Two upright filter sheets on a flat chamber need backing while a centrifuge presses sample through them. Heights are from the chamber's foot.

- Chamber: round ends 11.8 mm across at 0, 12.2 mm at 19.4. Two 0.15 mm beads, 24 degrees wide, on these ends at 18.1.
- Sheets: 10.7 x 17.1 x 0.25 mm, upright on opposite sides, centred at 10.25. Outer faces 2.45 mm from the axis at 0, leaning out 1.5 degrees. Squeeze them by about a third.
- Each sheet pushes outward with 180 N; filtrate must drain down behind it.
- A shoulder, 16.2 mm across and coned 1.5 degrees, lands at 19.4 with 750 N.
- This load passes to a tube rim at 16: 16.5 mm outside, bore 14.4 mm, narrowing 0.5 degree a side. The tube pulls off at 5 to 20 N; its displaced air must escape above the rim.
- Rotor hole: 17.2 mm.
- Clear; water and ethanol.
- 1,000,000 a year.

A closed ring suits two equal and opposite 180 N loads, because its own wall carries them in tension. I mould it in clear polycarbonate, with a ring 1.05 mm thick (0.8 mm at the socket's corners) and a 1.3 mm wall behind each sheet, tied to the ring by a rib.

The socket leans with the sheets and leaves them 0.17 mm, a squeeze of 0.08 mm. Five half-round grooves per wall, 0.6 mm wide at 1.6 mm pitch, drain the filtrate; the sheet bridges them.

The collar stands on the tube's rim and is dished to match the shoulder. Inside it, two grooves catch the beads with 0.05 mm of play. They are shallow enough to strip off the core.

Three ribs on the plug stand 0.12 mm over the tube's bore at its mouth, on the diameter, and fade to nothing at their feet, so they grip by bending the tube. Four hollows even out the walls. Two of them lead air to 1 x 0.6 mm notches in the collar's top.

The model, in CadQuery:

```python
"""Sleeve. Heights are measured from the tube's tip, so the chamber's foot, the brief's zero, is at FOOT_Z = 58.4."""

import cadquery as cq
from math import acos, asin, cos, degrees, radians, sin, sqrt, tan

WALL = 1.05
DRAFT = 0.5
SLOPE = tan(radians(DRAFT))
TUBE_D, TUBE_H = 16.5, 74.4
MOUTH_D = TUBE_D - 2 * WALL
COLLAR_D, COLLAR_FOOT_D, COLLAR_H = 17, 16.6, 3.4
COLLAR_LIP_H, COLLAR_LIP = 0.6, 0.1
PLUG_D, PLUG_L = 14.2, 16
NOSE, NOSE_H = 0.4, 1  # leads the plug into the tube
SEAT_ANGLE = 1.5  # the collar's top is dished, and the shoulder coned to match
SHOULDER_Z, FOOT_Z = TUBE_H + COLLAR_H, TUBE_H - PLUG_L
PLUG_RIBS, PLUG_RIB_ARC = 3, 10  # they spring the tube's mouth three-cornered and keep the tube from rocking
TUBE_GRIP = 0.12  # ribs over the tube's bore at its mouth, on the diameter, falling to none at their feet
SOCKET_D = PLUG_D - 2 * WALL  # its round ends back the chamber's posts
SOCKET_W, SOCKET_ROUND = 11.2, 0.35  # along the backing walls, at the foot
BEAD, BEAD_Z, BEAD_ARC = 0.15, 76.6, 24  # snap bead on each end of the chamber, as high as the closed collar springs
BEAD_RAMP, BEAD_LAND, BEAD_CATCH, BEAD_PLAY = 0.8, 0.2, 0.1, 0.05
GROOVES, GROOVE_PITCH, GROOVE_W = 5, 1.6, 0.6  # half-round drains, so narrow that the membrane and its seal bridge them
BACKING_T, HOLLOW_ROUND, HOLLOW_DRAFT = 1.3, 0.5, 0.6  # grooved wall, and the hollows behind it
BLEED_X, BLEED_Y, BLEED_W, BLEED_H = 4.8, 1.5, 1, 0.6  # air bleeds from two of the hollows
CHAMBER_T, WEDGE = 4.4, 1.5  # across the seal lands at the foot; lean of each flat
MEMBRANE_T = 0.25
PINCH = 0.08  # a third of its thickness


def radius(d, at, z):
    """Radius at height z of a drafted round that is d across at height `at` and narrows downward."""
    return d / 2 - (at - z) * SLOPE


def flat(z):
    """Distance of the chamber's seal lands from the axis at height z."""
    return CHAMBER_T / 2 + (z - FOOT_Z) * tan(radians(WEDGE))


def seat(r):
    """Height of the seat between collar and shoulder at radius r."""
    return SHOULDER_Z - (COLLAR_D / 2 - r) * tan(radians(SEAT_ANGLE))


def turned(body, angle):
    """The body turned about the sleeve's axis."""
    return body.rotate((0, 0, 0), (0, 0, 1), angle)


def beads(play=0):
    """The chamber's two snap beads, ramp below and catch above; with play, their grooves in the collar."""
    r, top, low = radius(SOCKET_D, TUBE_H, BEAD_Z), BEAD_Z + play, BEAD_Z - BEAD_LAND - play
    arc = BEAD_ARC + 2 * degrees(play / r)
    bead = (
        cq.Workplane("XZ")
        .polyline([(r - BEAD, low - 2 * BEAD_RAMP), (r + BEAD, low), (r + BEAD, top), (r - BEAD, top + 2 * BEAD_CATCH)])
        .close()
        .revolve(arc, (0, 0, 0), (0, 1, 0))
    )
    return [turned(bead, end - arc / 2) for end in (90, 270)]


def socket():
    """The chamber's seat in the sleeve; its round corners clear the membranes' edges."""
    sections = []
    for z in (FOOT_Z, SHOULDER_Z):
        r = radius(SOCKET_D, TUBE_H, z)
        x, y = flat(z) + MEMBRANE_T - PINCH, radius(SOCKET_W, FOOT_Z, z)
        end = sqrt(r**2 - y**2)  # half the width of the round ends
        x_in, y_in = x - SOCKET_ROUND, y - SOCKET_ROUND
        sections.append(
            cq.Workplane("XY", origin=(0, 0, z))
            .moveTo(-end, y)
            .threePointArc((0, r), (end, y))
            .lineTo(x_in, y)
            .tangentArcPoint((x, y_in), relative=False)
            .lineTo(x, -y_in)
            .tangentArcPoint((x_in, -y), relative=False)
            .lineTo(end, -y)
            .threePointArc((0, -r), (-end, -y))
            .lineTo(-x_in, -y)
            .tangentArcPoint((-x, -y_in), relative=False)
            .lineTo(-x, y_in)
            .tangentArcPoint((-x_in, y), relative=False)
            .close()
            .val()
        )
    return cq.Workplane(obj=cq.Solid.makeLoft(sections))


def sleeve_hollow():
    """One of the four hollows between backing wall, middle rib and ring; its core draws downward."""
    sections = []
    for z in (FOOT_Z, SHOULDER_Z):
        draft = (z - FOOT_Z) * tan(radians(HOLLOW_DRAFT))
        r = radius(SOCKET_D, TUBE_H, FOOT_Z) - draft
        x, y = flat(z) + MEMBRANE_T - PINCH + BACKING_T, WALL / 2 + draft
        start, end = asin(y / r), acos(x / r)
        middle = (start + end) / 2
        section = (
            cq.Workplane("XY", origin=(0, 0, z))
            .moveTo(x, y)
            .lineTo(r * cos(start), y)
            .threePointArc((r * cos(middle), r * sin(middle)), (x, r * sin(end)))
            .close()
            .val()
        )
        sections.append(section.fillet2D(HOLLOW_ROUND, section.Vertices()))
    return cq.Workplane(obj=cq.Solid.makeLoft(sections))


def air_bleed():
    return cq.Workplane("XY", origin=(BLEED_X, BLEED_Y, SHOULDER_Z - BLEED_H)).box(
        COLLAR_D / 2, BLEED_W, BLEED_H, centered=(False, True, False)
    )


lip_z, nose_z = SHOULDER_Z - COLLAR_LIP_H, FOOT_Z + NOSE_H
nose_r = radius(PLUG_D, TUBE_H, nose_z)
rib = (
    cq.Workplane("XZ")
    .polyline([(nose_r - NOSE, TUBE_H), (nose_r - NOSE, nose_z), (radius(MOUTH_D, TUBE_H, nose_z + NOSE_H), nose_z + NOSE_H),
               ((MOUTH_D + TUBE_GRIP) / 2, TUBE_H)])
    .close()
    .revolve(PLUG_RIB_ARC, (0, 0, 0), (0, 1, 0))
)
groove_foot = (
    cq.Workplane("XY", origin=(0, 0, FOOT_Z))
    .moveTo(flat(FOOT_Z) + MEMBRANE_T - PINCH, 0)
    .circle(GROOVE_W / 2)
    .val()
)
groove = cq.Workplane(
    obj=cq.Solid.extrudeLinear(
        cq.Face.makeFromWires(groove_foot),
        cq.Vector(tan(radians(WEDGE)), 0, 1) * (PLUG_L + 2 * COLLAR_H),
    )
)
sleeve = (
    cq.Workplane("XZ")
    .polyline([(0, FOOT_Z), (nose_r - NOSE, FOOT_Z), (nose_r, nose_z), (PLUG_D / 2, TUBE_H),
               (COLLAR_FOOT_D / 2, TUBE_H), (COLLAR_D / 2 - COLLAR_LIP, lip_z), (COLLAR_D / 2, lip_z),
               (COLLAR_D / 2, SHOULDER_Z), (0, seat(0))])
    .close()
    .revolve(360, (0, 0, 0), (0, 1, 0))
)
for i in range(PLUG_RIBS):
    sleeve = sleeve.union(turned(rib, i * 360 / PLUG_RIBS - PLUG_RIB_ARC / 2))
sleeve = sleeve.cut(socket())
for bead in beads(BEAD_PLAY):
    sleeve = sleeve.cut(bead)
bleed, hollow = air_bleed(), sleeve_hollow()
for side in (0, 180):
    sleeve = sleeve.cut(turned(bleed, side))
    for i in range(GROOVES):
        y = (i - (GROOVES - 1) / 2) * GROOVE_PITCH
        sleeve = sleeve.cut(turned(groove.translate((0, y, 0)), side))
    sleeve = sleeve.cut(turned(hollow, side)).cut(turned(hollow.mirror("XZ"), side))

result = sleeve
```
